Under the lifting carriage of a small robot hangs a 1.9 mm sheet that guides cables, its top face 22.5 mm below the carriage's underside. Design the piece that holds the sheet there and also grips two round motor cables, 4.2 mm thick, which lie side by side on the sheet. Carriage and sheet each have two M3 clearance holes, 16 mm apart on a line square to the cables, and the sheet offers a pad of 13 mm along the cables by 29 mm across. The cables bend on one side each time the carriage rises 23 mm, and must not creep through the grip.

One block can do both jobs if the cables run between its foot and the sheet. I saw no need for a separate cable clip: the screws that hold the sheet also close the grip.

The post is milled from 6061 bar, 9 x 25 x 22.5 mm, and anodised. A groove across its foot is 8.6 mm wide, which is both cables and 0.2 mm of play. It is 3.8 mm deep, so the sheet squeezes each 4.2 mm cable by 0.4 mm, about a tenth. That holds the sheath without crushing the cores.

Square edges at the groove's ends would press into the sheaths just where the cables flex at every lift, and could wear them through. So the edges of the groove's roof and walls are rounded to 1 mm at both ends, which leaves 7 mm of full grip. The sheet reaches 2 mm past the post, and the cables bend over its upper edge too. I ask the sheet's designer to round that edge to 1 mm on the side where they flex.

M3 threads 8.5 mm deep enter from both ends, 8 mm either side of the middle. Their drilled holes are 9.5 mm deep, so 3.5 mm of solid metal stays between them, and 2.2 mm stays between each thread and the groove.

The model, in FreeCAD:

```python
"""Guide post. Origin: in the middle of its foot, on the sheet's top face; z points up to the carriage, and the cables run along x."""

import FreeCAD as App
import Part
from FreeCAD import Vector

PITCH = {2: 0.4, 2.5: 0.45, 3: 0.5, 4: 0.7, 5: 0.8}  # ISO coarse threads
MEDIUM = 1.9
CAR_Z = 38
MOTOR_CABLE = 4.2
MOTOR_GRIP = 3.8
GROOVE_PLAY = 0.2
GROOVE_ROUND = 1  # at both ends of the groove, where the cables flex
LINE_CLAMP, LINE_CLAMP_SCREWS = (9, 25, 3.6), [(0, -8), (0, 8)]  # size along the cables and across them (the third isn't used here); places of the screws
CABLE_GUIDE_Z = 13.6
GUIDE_POST_Z = CABLE_GUIDE_Z + MEDIUM


def top(points, z):
    """Places on a face that looks up; bottom: on one that looks down. Their z points out of the face."""
    return [(Vector(x, y, z), Vector(0, 0, 1)) for x, y in points]


def bottom(points, z):
    return [(Vector(x, y, z), Vector(0, 0, -1)) for x, y in points]


def drill(shape, places, d, depth):
    return shape.cut([Part.makeCylinder(d / 2, depth, at, -out) for at, out in places])


def blind_tap(shape, places, d, depth):
    shape = drill(shape, places, d, depth)
    return drill(shape, places, d - PITCH[d], depth + 2 * PITCH[d])


def slab(x, y, z):
    """A box between the given pairs of coordinates."""
    return Part.makeBox(x[1] - x[0], y[1] - y[0], z[1] - z[0], Vector(x[0], y[0], z[0]))


def groove(shape, y, wide, deep):
    return shape.cut(slab((-LINE_CLAMP[0], LINE_CLAMP[0]), (y - wide / 2, y + wide / 2), (0, deep)))


high = CAR_Z - GUIDE_POST_Z
post = Part.makeBox(LINE_CLAMP[0], LINE_CLAMP[1], high, Vector(-LINE_CLAMP[0] / 2, -LINE_CLAMP[1] / 2, 0))
post = groove(post, 0, 2 * MOTOR_CABLE + GROOVE_PLAY, MOTOR_GRIP)
middles = [(edge, edge.CenterOfMass) for edge in post.Edges]  # the ends of the groove's roof and walls are rounded
post = post.makeFillet(GROOVE_ROUND, [edge for edge, at in middles if abs(at.x) > 1 and abs(at.y) < MOTOR_CABLE + GROOVE_PLAY and at.z < high / 2])
post = blind_tap(post, bottom(LINE_CLAMP_SCREWS, 0) + top(LINE_CLAMP_SCREWS, high), 3, 8.5)

result = post
Part.show(result)
```
